Each side of a pool-cleaning robot needs a cover that guards the track and carries the rollers' outer ends. Datum: pool floor under the robot's middle; x along the run, y up, z outward from the mid-plane. All in mm.

- Meets the side plate's rim at z = 122, up to y = 288.
- Plate seats for 4.2 screws: (±60, 24.3) at z = 178; (0, 239) at z = 164.
- Carries roller bearings at (±156, 45). Three more bearings, at (0, 125) and (±60.2, 103.7), can locate it. All have 21.4 sockets, open outward from z = 186 to 196.
- Allow 300 N across a roller bearing, when a track jams.
- Clears 91 diameter brushes out to z = 163, and tracks 79 across out to z = 194.
- A handle hub of 24.4 drops in from above to y = 205, then travels ±37 along x.
- Keeps the handle's slide in the plate's open channel: 34 high about y = 205, its outer face an arc of radius 179.5 about the upright line x = 0, z = 0.
- An 8 mm cord leaves at (0, 175) on one side.
- Stays within z = 240.
- Chlorine, sun. 60,000 a year, for left and right.

All the interfaces are symmetrical about x = 0, so one moulding can serve both sides, and one tool makes all 60,000. I choose ASA for the sun, with a 2.8 mm wall; the shield sunk 1.2 mm into the upper face leaves 1.6 mm there.

Five hollow posts, 21 mm across, reach in to z = 186 and enter the bearing sockets. The three middle ones locate the cover; the two outer ones take a screw each for the roller bearings. Six 1.4 mm ribs round every post spread the sideways load into the skin.

The handle's slot is 102 mm long and 28 mm high: 37 mm of travel plus the hub's 12.2 mm radius needs 49 mm each way, and it has 51. A 29 mm wide keyhole rises from it to y = 260, so that the hub can come down from above. A rail crosses the keyhole's foot inside.

The cord hole is about 10.5 mm across. Over the wheels the arch's lips lean 3.3°, so that the mould's halves can shut on each other there without scuffing.

The brushes' ends don't clear yet. The arch steps down from y = 96 to 87.5 between z = 162.5 and 163, while a 91 mm brush stands up to y = 90.5 and ends at z = 163, so it can rub on the step. FENDER_STEP must go from 162.5 to 164, which leaves at least 1 mm.

CAD program (CadQuery, mm):

```python
"""Side cover. Its three middle posts locate it in the idlers' and the pulley's bearings. Its screws go in from outside, under the skirt and through the keyhole."""

import math
import cadquery as cq

WALL, DRAFT, SHUT_OFF = 2.8, 0.7, 3.3  # shut-off: the lean of faces on which a mould's halves meet
PLAY = 0.2  # a side, on wet bearings and slides
BOSS, PILOT, CLEAR = 9, 3.3, 4.5  # for 4.2 screws
AXLE_Y, AXLE_Z = 156, 45
TOOTH_PITCH = 10.3
TOOTH_HEIGHT = 4.4
TRACK_STRETCH = 0.006
TRACK_BITE = 0.8
TRACK_BACK = 2
LUG_HEIGHT = 2
WHEEL_TEETH, PULLEY_TEETH = 22, 16
WHEEL_R, PULLEY_R = (n * TOOTH_PITCH * (1 + TRACK_STRETCH) / (2 * math.pi) - TRACK_BACK / 2 - TRACK_BITE for n in (WHEEL_TEETH, PULLEY_TEETH))
GROOVE_DEPTH = TOOTH_HEIGHT - TRACK_BITE
IDLER_R = PULLEY_R - GROOVE_DEPTH
IDLER_PATH_R = IDLER_R - TRACK_BITE + TRACK_BACK + LUG_HEIGHT
PULLEY_Z, IDLER_Y, IDLER_Z = 125, 60.2, AXLE_Z + WHEEL_R + IDLER_PATH_R  # so that the path is as long as the track's teeth
BEARING_BORE = 21
BEARING_OUT = 196
POST_END = 186
POST_RIB = 27
AXLES, STUBS = [(-AXLE_Y, AXLE_Z), (AXLE_Y, AXLE_Z)], [(-IDLER_Y, IDLER_Z), (IDLER_Y, IDLER_Z)]
TOP = 288
COVER_EDGE = 122
FLANK = [(145.4, 0, 0), (143, 176, 30), (79, TOP, 45)]
SKIRT_SCREWS, STANDOFF_END, KEYHOLE_SCREW = [(-60, 24.3), (60, 24.3)], 178, (0, 239)
CROWN = [(214, 27, 9), (214, 95, 500), (196, 195, 450), (164, TOP, 11)]
CROWN_R, CROWN_SHARE, COVER_DRAFT = 305, 0.53, 2  # the crown's arc takes that share of the width, the corners the rest
CHEEK_ROWS = [28, 30, 34, 42, 54, 72, 92, 114, 134, 152, 168, 184, 200, 216, 232, 246, 258, 268, 276, 282, 286, TOP]
GILL_ROWS = [*CHEEK_ROWS[:7], 110, 124, 133, *range(139, 173, 3), 177, 186, *CHEEK_ROWS[12:]]
GILL_Z, GILL_RISE, GILL_RAMP, GILL_FADE = 148, 46, 10, 50  # the crease at the flank, its rise to the middle, its height, and how far above it the hollow runs out
CORNER_BELOW, CORNER_IN_GILL, CORNER_ABOVE = 0.95, 0.75, 0.82  # how full the corner is: 0.55 is round, 1 nearly square
SHIELD, SHIELD_DEPTH = [(0, 123, 50), (125, 295, 0), (-125, 295, 0)], 1.2
POD_ROWS, POD_SKEW = [(116, 30, 190, -40, 146), (142, 42, 188, -22, 135), (166, 50, 187, -7, 119), (187, 57, 186, 5, 100), (204, 72, 184, 14, 76), (218, 112, 174, 29, 53)], 0.25
POD_TIP, POD_LEAN, POD_BLEND, POD_EDGE = (120, 48, 217), (8, 3), 12, 8  # the flat at its end leans in toward the wheel's front, and downward
FENDER_Z, FENDER_STEP, ARCH_Z, ARCH_OUT = 96, 162.5, 87.5, 195.5
PIVOT_Z, SLOT_HALF, SLOT_HEIGHT, KEYHOLE_HALF, KEYHOLE_TOP = 205, 51, 28, 14.5, 260
COLLAR_IN, RAIL_Z, RAIL_OUT = 164, 226.5, 179
CORD_Z, CORD_D, CORD_RING = 175, 8, 20
SLIDE_FACE = 179.5
END_ON = cq.Plane((0, 0, 0), (0, 0, 1), (-1, 0, 0))  # a view from the cover's end: outward and up


def slope(degrees):
    return math.tan(math.radians(degrees))


def polar(radius, degrees):
    return radius * math.cos(math.radians(degrees)), radius * math.sin(math.radians(degrees))


def mirrored(half):
    """The corners of a symmetric outline, from those of its right half."""
    return [*half, *((-u, *rest) for u, *rest in half[::-1])]


def rectangle(u0, u1, v0, v1, radius=0):
    return [(u0, v0, radius), (u1, v0, radius), (u1, v1, radius), (u0, v1, radius)]


def outline(corners, inset=0.0):
    """A face through corners (u, v, radius) that run anticlockwise, drawn in by inset."""
    points, bends = [cq.Vector(u, v) for u, v, _ in corners], []
    for k, (point, (*_, radius)) in enumerate(zip(points, corners)):
        a, b = (point - points[k - 1]).normalized(), (points[(k + 1) % len(points)] - point).normalized()
        turn = math.atan2(a.cross(b).z, a.dot(b))
        point = point + cq.Vector(0, 0, 1).cross(a + b) * (inset / (1 + a.dot(b)))
        reach = max(radius - math.copysign(1, turn) * inset, 0.3) * math.tan(abs(turn) / 2) if radius else 0
        bends.append((point - a * reach, a, point + b * reach))
    edges = []
    for k, (start, heading, end) in enumerate(bends):
        edges.append(cq.Edge.makeLine(bends[k - 1][2], start))
        if start != end:
            edges.append(cq.Edge.makeTangentArc(start, heading, end))
    return cq.Face.makeFromWires(cq.Wire.assembleEdges(edges))


def prism(corners, z0, z1, draft=DRAFT, inset=0.0, on=cq.Plane.XY()):
    """An outline drawn from z0 to z1, narrowing by the draft."""
    if not draft:
        face = outline(corners, inset).moved(cq.Location((0, 0, z0)))
        return cq.Solid.extrudeLinear(face, cq.Vector(0, 0, z1 - z0)).moved(cq.Location(on))
    ends = (0, z0), (abs(z1 - z0) * slope(draft), z1)
    wires = [outline(corners, inset + lean).outerWire().moved(cq.Location((0, 0, z))) for lean, z in ends]
    return cq.Solid.makeLoft(wires, True).moved(cq.Location(on))


def peg(d, z0, z1, draft=DRAFT):
    """A round boss or hole: d across at z0, narrowing by the draft toward z1."""
    length = z1 - z0
    if draft:
        return cq.Solid.makeCone(d / 2, d / 2 - length * slope(draft), length, cq.Vector(0, 0, z0), cq.Vector(0, 0, 1))
    return cq.Solid.makeCylinder(d / 2, length, cq.Vector(0, 0, z0), cq.Vector(0, 0, 1))


def placed(body, places):
    """Copies of a body at those places."""
    return cq.Workplane("XY").pushPoints(places).eachpoint(lambda place: body.moved(place))


def reach(face, height):
    """How far an outline stands out at that height."""
    line = cq.Edge.makeLine(cq.Vector(0, height, 0), cq.Vector(400, height, 0))
    return max(v.X for v in face.intersect(line).Vertices())


def ease(share):
    """From 0 to 1, without a corner at either end."""
    return (1 - math.cos(math.pi * min(max(share, 0), 1))) / 2


def gill(u, z):
    """How full the cheek's corner is at that place: square under the gill, hollow just over it, and round again at the shoulder."""
    over = z - GILL_Z - GILL_RISE * max(1 - (u / FLANK[1][0]) ** 2, 0) ** 1.4
    return CORNER_BELOW + (CORNER_IN_GILL - CORNER_BELOW) * ease(over / GILL_RAMP + 0.5) + (CORNER_ABOVE - CORNER_IN_GILL) * ease(over / GILL_FADE)


def cheek_section(z, half, crown, fullness):
    """A level cut through the cheek: two drafted flanks, two corners and the crown. High ones dip outward and low ones rise, for draft."""
    lean, draft = math.asin(CROWN_SHARE * half / CROWN_R), slope(COVER_DRAFT)
    arc = [cq.Vector(CROWN_R * math.sin(lean * k), crown - COVER_EDGE - CROWN_R * (1 - math.cos(lean * k))) for k in (1, 0.84, 0.6, 0.3, 0)]
    out = (arc[0].y - (half - arc[0].x) * math.tan(lean)) / (1 - draft * math.tan(lean))
    base, foot, corner = (cq.Vector(half - w * draft, w) for w in (-5, 0.1 * out, out))

    def bend(t, full):
        handles = foot, foot + (corner - foot) * full, arc[0] + (corner - arc[0]) * full, arc[0]
        return sum((p * (math.comb(3, k) * t ** k * (1 - t) ** (3 - k)) for k, p in enumerate(handles)), cq.Vector())

    side = [base, *(bend(k / 14, fullness(bend(k / 14, CORNER_ABOVE).x, z)) for k in range(14)), *arc]
    points = [*side, *(cq.Vector(-p.x, p.y) for p in side[-2::-1])]
    steps = [1.4, *[1] * 14, 1.6, 2.4, 3, 3]
    steps = steps + steps[::-1]
    spline = cq.Edge.makeSpline(points, parameters=[float(sum(steps[:k])) for k in range(len(points))])
    level = cq.Plane((0, z, COVER_EDGE), (1, 0, 0), (0, -1, slope(1.2) * (1 - 2 * z / TOP)))
    return cq.Wire.assembleEdges([spline, cq.Edge.makeLine(points[-1], points[0])]).moved(cq.Location(level))


def cheek(at_rim, at_crown, gills=True):
    """The swelling of the cover, drawn in by so much at its rim and at its crown."""
    rim = outline(mirrored(FLANK), at_rim)
    (x, bottom, radius), lift = CROWN[0], at_crown - at_rim
    side = outline([(x, bottom - lift, radius), *CROWN[1:-1], (CROWN[-1][0], TOP + lift, CROWN[-1][2]), (0, TOP + lift, 0), (0, bottom - lift, 0)], at_crown)
    heights = [z + at_rim * (1 - 2 * (z - bottom) / (TOP - bottom)) - 0.02 for z in (GILL_ROWS if gills else CHEEK_ROWS)]
    fullness = (lambda u, z: gill(u + at_rim, z + at_rim / 3)) if gills else (lambda u, z: CORNER_ABOVE)
    return cq.Workplane(obj=cq.Solid.makeLoft([cheek_section(z, reach(rim, z), reach(side, z), fullness) for z in heights]))


def pod(depth):
    """The fender over the brush's end, which arches down into the flare over the wheel, at that depth under the skin."""
    rings = []
    for k, (x, y0, y1, z0, z1) in enumerate(POD_ROWS):
        a, b = POD_ROWS[max(k - 1, 0)], POD_ROWS[min(k + 1, len(POD_ROWS) - 1)]
        y0, y1, z0, z1 = (size + way * depth * math.hypot(1, (b[i] - a[i]) / (b[0] - a[0])) for i, (size, way) in enumerate(zip((y0, y1, z0, z1), (1, -1, 1, -1)), 1))
        skew = POD_SKEW * (POD_ROWS[-1][0] - x)
        points = [cq.Vector((y0 + y1) / 2 + (y1 - y0) / 2 * u - skew * v, (z0 + z1) / 2 + (z1 - z0) / 2 * v, x) for u, v in (polar(1, angle) for angle in range(-90, 270, 30))]
        rings.append(cq.Wire.assembleEdges([cq.Edge.makeSpline(points, periodic=True, parameters=[float(n) for n in range(13)])]))
    flat = cq.Workplane(cq.Plane(POD_TIP, normal=(slope(POD_LEAN[0]), -slope(POD_LEAN[1]), 1))).workplane(offset=-depth)
    body = cq.Workplane(obj=cq.Solid.makeLoft(rings)).cut(flat.rect(400, 400).extrude(200))
    return body.faces(">Z").edges().fillet(POD_EDGE - depth)


def cover_form(depth):
    """The cover's solid form at that depth under its skin: the cheek and two pods."""
    return cheek(depth, depth).union(pod(depth).mirror("YZ", union=True))


def cover_skin():
    """The outer form, cut open for the wheels, with each pod blended into the cheek."""
    swelling, fender = cheek(0, 0), pod(0)
    form = swelling.union(fender).cut(wheel_arch()).solids()
    skins = swelling.shells().val(), fender.shells().val()

    def on_both(edge):
        middle = cq.Vertex.makeVertex(*edge.positionAt(0.5).toTuple())
        return all(skin.distance(middle) < 0.02 for skin in skins)

    right = cq.Workplane("XY").box(400, 800, 400, centered=(False, True, False))
    half = form.edges().filter(on_both).fillet(POD_BLEND).intersect(right)
    return half.mirror("YZ", union=True)


def wheel_arch():
    """What is open behind and below the cover: the body's side, the brushes' ends and the track. Its lips lean, so that the mould shuts on them."""
    fall = slope(SHUT_OFF)
    edge = [(100, -120, 0), (ARCH_OUT, -120, 0), (ARCH_OUT, ARCH_Z - (ARCH_OUT - FENDER_STEP) * fall, 7.5), (FENDER_STEP + 0.5, ARCH_Z, 1.5), (FENDER_STEP, FENDER_Z, 2),
            (COVER_EDGE, FENDER_Z + (FENDER_STEP - COVER_EDGE) * fall, 10), (COVER_EDGE, 320, 0), (100, 320, 0)]
    return prism(edge, -250, 250, 0, on=END_ON)


def arc_wall(radius, low, high):
    """The room inside a circle about the robot's upright axis, on which the handle slants."""
    return cq.Workplane(cq.Plane((0, low, 0), (0, 0, -1), (0, 1, 0))).circle(radius).extrude(high - low)


def handle_slot():
    low, high = PIVOT_Z - SLOT_HEIGHT / 2, PIVOT_Z + SLOT_HEIGHT / 2
    return mirrored([(SLOT_HALF, low, 13), (SLOT_HALF, high, 13), (KEYHOLE_HALF + 2, high, 9), (KEYHOLE_HALF, KEYHOLE_TOP, 13)])


def bearing_places():
    return [(0, PULLEY_Z), *STUBS, *AXLES]


def under_skin(form, u, v):
    """How far out the cover's inner face lies at that place."""
    line = cq.Edge.makeLine(cq.Vector(u, v, 0), cq.Vector(u, v, 400))
    return max(point.Z for point in form.val().intersect(line).Vertices())


def skirt_lug(end=ARCH_OUT):
    """A lug for a screw under the skirt; the mould shuts on its open side."""
    return prism(rectangle(-6.8, 6.8, -4.6, 6.8, 1), STANDOFF_END, end, -SHUT_OFF)


def skirt_recess():
    """The room for a screw's head and the driver, in a lug under the skirt."""
    return prism(rectangle(-4.6, 4.6, -8, 4.4, 1), STANDOFF_END + WALL, ARCH_OUT + 20, -DRAFT)


# ribs that spread the track's pull
post_rib = prism(rectangle(BEARING_BORE / 2 - 1, POST_RIB, -0.7, 0.7), BEARING_OUT + 0.6, 216, draft=-0.6)
post = (
    cq.Workplane(obj=peg(BEARING_BORE - 1.4, POST_END, POST_END + 1, draft=-35))
    .union(peg(BEARING_BORE, POST_END + 1, 216, draft=-DRAFT))
    .cut(peg(BEARING_BORE - 3.4, POST_END, 216))
    .union(cq.Workplane("XY").polarArray(0, 0, 360, 6).eachpoint(lambda place: post_rib.moved(place)))
)

# ribs over the skirt's lugs
skirt_rib = prism(rectangle(-0.7, 0.7, 6, 15), STANDOFF_END, 216, draft=-0.6)
skirt_rib_places = [(u + du, v) for u, v in SKIRT_SCREWS for du in (-5.8, 5.8)]

# collar round the slot, bearing posts and screw bosses
inside = (
    cq.Workplane(obj=prism(handle_slot(), COLLAR_IN, 205, inset=-2.4, draft=-DRAFT))
    .cut(arc_wall(SLIDE_FACE + PLAY, 100, RAIL_Z))
    .union(placed(post.val(), bearing_places()))
    .union(placed(peg(BOSS - 0.6, POST_END, 216, draft=-0.5), AXLES))
    .union(placed(skirt_rib, skirt_rib_places))
)

shield = (
    cq.Workplane(obj=prism(SHIELD, 125, 220, draft=-DRAFT))
    .cut(cheek(-1.5, SHIELD_DEPTH, False))
    .cut(placed(peg(CORD_RING + 2, 190, 220, draft=8), [(0, CORD_Z)]))
)

hollow = cover_form(WALL)
part = (
    cover_skin()
    .cut(shield)
    .union(inside.intersect(wheel_arch()))
    .cut(hollow.cut(inside))
    .cut(prism(handle_slot(), COLLAR_IN - 1, 220, draft=-DRAFT))
    .cut(placed(peg(CORD_D + 1.5, 190, 205, draft=-4), [(0, CORD_Z)]))
    .cut(placed(peg(PILOT, POST_END, under_skin(hollow, AXLE_Y, AXLE_Z) - 1, draft=0), AXLES))
)

floor, top = COLLAR_IN + WALL, KEYHOLE_SCREW[1] + 7
rail = [(COLLAR_IN, RAIL_Z + 0.3), (RAIL_OUT, RAIL_Z), (RAIL_OUT, RAIL_Z + 2.4), (floor, RAIL_Z + 2.7), (floor, top), (COLLAR_IN, top)]
part = (
    part.union(prism([(*p, 0) for p in rail], -KEYHOLE_HALF - 2.7, KEYHOLE_HALF + 2.7, draft=0, on=END_ON))  # the rail across the keyhole's foot
    .union(placed(skirt_lug(), SKIRT_SCREWS))
    .cut(placed(skirt_recess(), SKIRT_SCREWS))
    .cut(placed(peg(CLEAR, STANDOFF_END, STANDOFF_END + WALL, draft=0), SKIRT_SCREWS))
    .cut(placed(peg(CLEAR, COLLAR_IN, floor, draft=0), [KEYHOLE_SCREW]))
)

result = part
```
